Eighteen hinges a year, all on one spacecraft's solar wings, each need a pin that slides in by hand. From the hinge's middle, the fixed eyes, bored 10.2 mm, lie between 17 and 29 mm on both sides; the moving lugs, bored 10.0 mm, follow them, and end 37.2 or 39.7 mm out. The pin has to turn with the moving lugs: an M4 set screw in one lug, 33.2 or 35.7 mm from the middle, must be able to hold it. On the other side some hinges carry a damper, whose rotor sits between 42 and 57 mm and has a 10 mm D-shaped bore with its flat 4 mm from the axis. The load is about 400 N sideways and 2 N m in torsion, in vacuum, without liquid grease.

One pin serves all the hinges, so it is long enough for the damper even where there is none: 100 mm, from 42 mm on the screw's side to 58 mm on the other. A flat is milled in from each end, 4 mm from the axis. The 12 mm one gives the set screw a seat at either of its two places, and the 18 mm one drives the damper's rotor.

The diameter is ground to 9.93 mm. A dry PTFE film of 0.015 mm adds 0.03, which leaves 0.04 mm in the lugs, enough to push it home by hand. In the wider eyes it can lean by about 4 mrad, so slightly misaligned hinges don't bind. Strength isn't in question: 400 N over two sections of 77 mm² is under 3 MPa in shear. Bending counts for more: 200 N a side, over at most 12.7 mm from the middle of an eye to that of its lug, gives about 26 MPa, and the 2 N m adds about 10 MPa in torsion, or 14 MPa at the flats. The steel yields only at about 200 MPa. Stainless 303 turns well and needs no plating.

CAD program (OpenSCAD, mm):

```openscad
// Hinge pin. Lies along Z, with its flats toward -X.

$fn = 96;

PIN_D = 10;
PIN_PLAY = 0.07;
PIN_ENDS = [-42, 58];
PIN_FLAT = 4;
PIN_FLATS = [-30, 40];
PIN_CHAMFER = 1;

eps = 0.01;

// The closed half section (radius, z) of the pin.
module hinge_pin_section(d = PIN_D - PIN_PLAY, c = PIN_CHAMFER) {
    polygon([
        [0, PIN_ENDS[0]],
        [d / 2 - c, PIN_ENDS[0]],
        [d / 2, PIN_ENDS[0] + c],
        [d / 2, PIN_ENDS[1] - c],
        [d / 2 - c, PIN_ENDS[1]],
        [0, PIN_ENDS[1]]
    ]);
}

// Clears everything beyond the flat between two heights.
module flat_cutter(z0, z1) {
    translate([-PIN_D, -PIN_D, z0])
        cube([PIN_D - PIN_FLAT, 2 * PIN_D, z1 - z0]);
}

module hinge_pin() {
    difference() {
        rotate_extrude() hinge_pin_section();
        flat_cutter(PIN_ENDS[0] - eps, PIN_FLATS[0]);
        flat_cutter(PIN_FLATS[1], PIN_ENDS[1] + eps);
    }
}

hinge_pin();
```
